- Closes the open face of a pool robot's rear track wheel, keeps leaves out of the hub, and gives access to the wheel's screw without special tools.
- Datum: wheel axis, inboard face of its web z = 0, outward positive; mm.
- The wheel's recess has a radius of 43.3 and is open at z 18, which is also the track's outer face. Nothing may stand beyond it.
- Web: z 0 to 2.5. Four windows at 0, 90, 180 and 270 degrees, radius 28.3 to 31.3, 7.2 wide. Behind it the space between hub and rim is free to z -18.
- Eight ribs between hub and rim have their tops at z 9, the first at 22.5 degrees.
- A fixed cap, radius 20.5, reaches z 13 and must not be touched.
- It turns with the wheel, brushes along pool walls, and sees sun and chlorine.
- 60,000 a year.

With no room beyond z 18 and a fixed cap at z 13, the cover has to be a thin dish. It is ASA, about 2 thick, for sun and knocks. The centre lies at z 18 and clears the cap by over 2. Round it the face dips to 16.5, then rises to the edge. A skirt of radius 42.9 stands on the eight ribs, with 0.4 of play all round in the recess; the hooks centre the cover to about 0.1.

Four hooks go through the web's windows and catch 0.6 behind their outer edges. Each arm is 1.7 to 2 thick and about 14.5 long, so snapping strains it under 1 %. The barbs slope on the back, and a notch 12 wide and 3 deep in the edge takes a screwdriver to prise the cover off.

A window in the face over each hook lets the mould's halves meet there and form the barb without a slide. The sides of hooks and windows lean 3 degrees, so those faces close without scraping.

The part in build123d (millimetres):

```python
"""Idler wheel cover. z is the distance from the robot's middle plane: the inboard face of the wheel's web, the brief's z = 0, is at 160 here."""

import math
from build123d import *

WALL = 2.5
DRAFT, FINE, SHUT_OFF = 1, 0.6, 3  # degrees: on walls; on ribs, bores and teeth; on notches
INSIDE_R = WALL / 2
TRACK_IN, TRACK_OUT = 143, 178
TRACK_PITCH = 6.55
BELT_T = 3
TOOTH_H = 2.5
IDLER_TEETH = 48
WEB_IN = 160
HUB_OUT = 170
FLANGE_IN = 175.8
BUSH_FLANGE_D = 38
COVER_HOOKS = 4
HOOK_W = 8
HOOK_T = 1.6
BARB = 0.6
BARB_RAMP = 1
PRY_NOTCH = (3, 12)
COVER_T, COVER_DISH, COVER_CATCH = 2, TRACK_OUT - 1.5, WEB_IN + 0.1


def tan(degrees):
    return math.tan(math.radians(degrees))


def polar(r, degrees, centre=(0, 0)):
    return centre[0] + r * math.cos(math.radians(degrees)), centre[1] + r * math.sin(math.radians(degrees))


def oblong(x0, x1, y0, y1, r=0):
    with BuildSketch() as outline:
        with Locations(((x0 + x1) / 2, (y0 + y1) / 2)):
            RectangleRounded(x1 - x0, y1 - y0, r) if r else Rectangle(x1 - x0, y1 - y0)
    return outline.sketch


def centred(w, h, r=0, at=(0, 0)):
    return oblong(at[0] - w / 2, at[0] + w / 2, at[1] - h / 2, at[1] + h / 2, r)


def figure(*points, r=0):
    """A polygon, with its corners rounded by r."""
    with BuildSketch() as outline:
        with BuildLine():
            Polyline(*points, close=True)
        make_face()
        if r:
            fillet(outline.vertices(), r)
    return outline.sketch


def drafted(outline, wide, narrow, draft=DRAFT, mode=Mode.ADD, r=0):
    """Extrudes an outline from height wide to height narrow, leaning in by the draft; r rounds its narrow end."""
    solid = Solid.extrude_taper(outline.face(), (0, 0, abs(narrow - wide)), draft)
    solid = solid.fillet(r, solid.edges().group_by(Axis.Z)[-1]) if r else solid
    add(Pos(0, 0, wide) * (solid if narrow > wide else solid.mirror(Plane.XY)), mode=mode)


def straight(outline, z0, z1, mode=Mode.ADD):
    add(Solid.extrude(Pos(0, 0, z0) * outline.face(), (0, 0, z1 - z0)), mode=mode)


def round_near(*points, r=INSIDE_R):
    """Rounds the edge that passes nearest to each point, with all that run on smoothly from it."""
    fillet([edges().sort_by_distance(point)[0] for point in points], r)


def turned(*points, mode=Mode.ADD):
    """Revolves a section of (radius, height) points about z."""
    add(Solid.revolve(Face(Wire.make_polygon([(r, 0, z) for r, z in points])), 360, Axis.Z), mode=mode)


def rim_sizes(teeth):
    """A track wheel's radii: its lands, the inside of its rim, and the circle of its windows and of the cover's hooks."""
    land = teeth * TRACK_PITCH / math.tau - BELT_T / 2 + (FLANGE_IN - TRACK_IN) / 2 * tan(FINE)  # true to pitch at half width; the draft leads the track to the flange
    inside = land - TOOTH_H - 0.3 - WALL
    return land, inside, (inside + BUSH_FLANGE_D / 2) / 2


def pry_notch(r):
    with BuildPart() as notch:
        drafted(centred(PRY_NOTCH[1], 2 * PRY_NOTCH[0], 0, (0, r)), TRACK_OUT, HUB_OUT - 1, SHUT_OFF)
    return notch.part


def hook_window():
    """The window over a cover's hook, and the way down from it to the barb; its sides lean, as the hook's do."""
    with BuildPart() as window:
        drafted(oblong(-1.3, 3, -HOOK_W / 2, HOOK_W / 2), COVER_DISH, COVER_CATCH - BARB_RAMP, SHUT_OFF)
    return window.part


teeth = IDLER_TEETH

_, inside, hook = rim_sizes(teeth)
r, top, t, dish, catch = inside - 0.5, TRACK_OUT, COVER_T, COVER_DISH, COVER_CATCH
with BuildPart() as arm:
    with Locations(Plane.XZ):
        straight(figure((-0.3, dish), (0, catch), (BARB + 0.1, catch - BARB_RAMP), (BARB + 0.1, catch - BARB_RAMP - 0.5), (-0.5, catch - 4), (-HOOK_T, catch - 4), (-HOOK_T - 0.7, dish)), -HOOK_W, HOOK_W)
    drafted(centred(HOOK_W, HOOK_W), dish, catch - 4, SHUT_OFF, Mode.INTERSECT)
with BuildPart() as cover:
    face = [(0, top), (19, top), (23, dish), (r - 8, dish), (r - 5, top - 0.3), (r - 0.15, top - 0.3)]
    turned(*face, (r, HUB_OUT - 1), (r - t + 0.2, HUB_OUT - 1), (r - t, top - 0.3 - t), *[(x, z - t) for x, z in face[-2::-1]])
    round_near((r - t, 0, top - 0.3 - t), r=t / 2)
    with PolarLocations(hook, COVER_HOOKS):
        add(hook_window(), mode=Mode.SUBTRACT)
        add(arm.part)
    round_near(*[(*polar(hook - HOOK_T - 0.7, 360 * k / COVER_HOOKS), dish - t) for k in range(COVER_HOOKS)], r=t / 2)
    add(pry_notch(r), mode=Mode.SUBTRACT)

result = cover.part
```
